An underwater vehicle carries its aluminium pressure hull, 165.1 mm across, inside a frame of four rails, and this part is one half of a clamp that joins the two. Measured from the hull's axis, its two rails are 20 mm square and centred 78 mm up and 78 mm to either side, with M5 nuts in their outer slots; an identical half closes the clamp from below. A collar on the hull, 172 mm across, bears on the clamp's flat side and pushes along the axis with up to 130 N when the vehicle is lifted by its stern into the air; it works in fresh water, and 8 are needed a year.

Both halves must be the same piece, hold the hull without marking its skin, and act as a stop for the collar. Acetal does this: it is softer than the hull, takes up little water and mills easily from 20 mm plate.

The collar stands about 3 mm proud all round, which gives some 1,600 mm2 of contact. At 130 N that is under 0.1 MPa, so the clamp need only be snug, and the collar does the holding.

Two notches take the rails, and a 9.5 mm bar over each is drilled for an M5 screw into its slot nut. The wall between notch and hull is about 12.5 mm at its thinnest.

Each half stops 0.5 mm short of the middle plane, so that a 1 mm gap lets the clamp close. The ears are 12 mm thick with screws 96 mm from the axis. One ear is tapped M4 and the other drilled clear, so two equal halves screw to each other.

CAD program (build123d, mm):

```python
"""Hull saddle. Half of a clamp round the hull; its notches take two long rails. Its face is the stop for an end ring's collar, so the clamp need only be snug."""

from build123d import *

CLEARANCE = {2.5: 2.9, 3: 3.4, 4: 4.5, 5: 5.5, 8: 9}
RAIL = 20  # slotted profile 20 x 20, slot 6
CAGE = 176
CAGE_RAIL = (CAGE - RAIL) / 2
HULL_D = 165.1
SADDLE_T, SADDLE_GAP = 20, 1
SADDLE_BAR, SADDLE_EAR, SADDLE_EAR_T, SADDLE_BOLT, SADDLE_CORNER = 9.5, 103, 12, 96, 3.5


def pair(pitch, at=0):
    return [(-pitch / 2, at), (pitch / 2, at)]


SADDLE_RAIL_HOLES = [Pos(x, CAGE / 2 + SADDLE_BAR, SADDLE_T / 2) * Rot(-90, 0, 0) for x, _ in pair(2 * CAGE_RAIL)]
SADDLE_EAR_HOLES = [Pos(x, SADDLE_GAP / 2 + SADDLE_EAR_T, SADDLE_T / 2) * Rot(-90, 0, 0) for x, _ in pair(2 * SADDLE_BOLT)]

side, notch = CAGE / 2, CAGE / 2 - RAIL - SADDLE_CORNER
split, top = SADDLE_GAP / 2, CAGE / 2 + SADDLE_BAR
half = [(SADDLE_EAR, split), (SADDLE_EAR, split + SADDLE_EAR_T), (side, split + SADDLE_EAR_T), (side, side - RAIL - 0.2),
        (notch, side - RAIL - 0.2), (notch, side), (side, side), (side, top)]
with BuildPart() as saddle:
    with BuildSketch() as outline:
        Polygon(*half, *[(-x, y) for x, y in reversed(half)], align=None)
        fillet([v for v in outline.vertices() if abs(abs(v.X) - notch) < 0.01 or (abs(abs(v.X) - side) < 0.01 and v.Y < RAIL)], SADDLE_CORNER)
        Circle(HULL_D / 2, mode=Mode.SUBTRACT)
    extrude(amount=SADDLE_T)
    with Locations(*SADDLE_RAIL_HOLES):
        Hole(CLEARANCE[5] / 2, SADDLE_BAR)
    for place, d in zip(SADDLE_EAR_HOLES, (4, CLEARANCE[4])):  # one ear is tapped for the other half's screw
        with Locations(place):
            Hole(d / 2, SADDLE_EAR_T)

result = saddle.part
```
